At 1,000 a year, an incubator needs a rear wall for its culture chamber, which is 514 mm wide and 610 mm high inside with 35 mm corners, and whose floor and roof end 20 mm short of the chamber's full depth. With heights from the inner floor, two 8 mm air tubes pass through it on the centre line at 32 and 585 mm, four probe bosses with 18 mm spigots sit at 547 mm, 70 and 170 mm to each side, and a foil heater covers the flat of its outer face. The wall meets 90% humidity at 37 °C, a dry cycle at 145 °C and wiping with 70% ethanol, it must have no corner that a cloth cannot reach, and gas dosing presses on it with up to 0.1 kPa.

Corners decide the process. A folded back would have a welded seam in each of its four corners, where dirt stays. A shallow drawn pan has none, and 1,000 a year pays for the draw tool.

The pan is 304L, 1.5 mm thick, which resists water and ethanol and welds to the chamber without losing that. A laser-cut blank is drawn 20 mm deep, trimmed, pierced and later electropolished with the chamber. Its rim has the chamber's own section, so it butts against floor and roof, and the weld lies on a straight wall where it can be ground.

The wall runs into the back through a 12 mm inside radius, wide enough for a cloth. The outer face stays flat over 490 x 586 mm for the heater.

The holes are 8.1 mm for the tubes and 18.1 mm for the spigots, a close fit for welding. The upper tube's hole ends 9 mm before the curve. The gas presses with only 0.31 m² x 100 Pa = 31 N.

The model, in build123d:

```python
"""Chamber back. z = 0 is the ground under the incubator, and the chamber's inner floor is z = 303; y points to the rear."""

from build123d import *

T = 1.5
DOOR_BOTTOM = 232
DOOR_TOP = 984
MID = (DOOR_BOTTOM + DOOR_TOP) / 2
ROOM_W, ROOM_H, ROOM_D, ROOM_R, COVE, BACK_PAN, MOUTH = 514, 610, 525, 35, 12, 20, -6
ROOM_BACK = MOUTH + ROOM_D
TUBE_D = 8
INTAKE_Z = 888
OUTLET_Z = 335
PROBE_X = (-170, 170, 70, -70)
PROBE_Z = 850
BOSS_SEAT = 18
UP = (0, 0, 0)
FORE = (90, 0, 0)
AFT = (-90, 0, 180)
STAND = (Align.CENTER, Align.CENTER, Align.MIN)


def at(x, y, z, turn=UP):
    return Location((x, y, z), turn)


def along(places, z, turn=UP):
    return [place * at(0, 0, z, turn) for place in places]


PROBES = [at(x, ROOM_BACK + T, PROBE_Z, AFT) for x in PROBE_X]
TUBES = [at(0, ROOM_BACK, z, AFT) for z in (INTAKE_Z, OUTLET_Z)]


def rod(d, z0, z1, places=(Location(),), mode=Mode.ADD):
    with Locations(*along(places, z0)):
        Cylinder(d / 2, z1 - z0, align=STAND, mode=mode)


def holes(places, d, reach=6):
    rod(d, -reach, reach, places, Mode.SUBTRACT)


def room_outline(grow, y0, y1, mode=Mode.ADD):
    """The chamber's rounded section, grown all round."""
    with BuildSketch(at(0, y1, MID, FORE)) as outline:
        RectangleRounded(ROOM_W + 2 * grow, ROOM_H + 2 * grow, ROOM_R + grow)
    return extrude(outline.sketch, y1 - y0, mode=mode)


def back_form(grow, depth=BACK_PAN):
    with BuildPart() as form:
        room_outline(grow, ROOM_BACK - depth, ROOM_BACK + grow)
        fillet(form.edges().group_by(Axis.Y)[-1], COVE + grow)
    return form.part


outside, inside = back_form(T), back_form(0)
with BuildPart() as back:
    add(outside)
    add(inside, mode=Mode.SUBTRACT)
    holes(TUBES, TUBE_D + 0.1)
    holes(PROBES, BOSS_SEAT + 0.1)

result = back.part
```
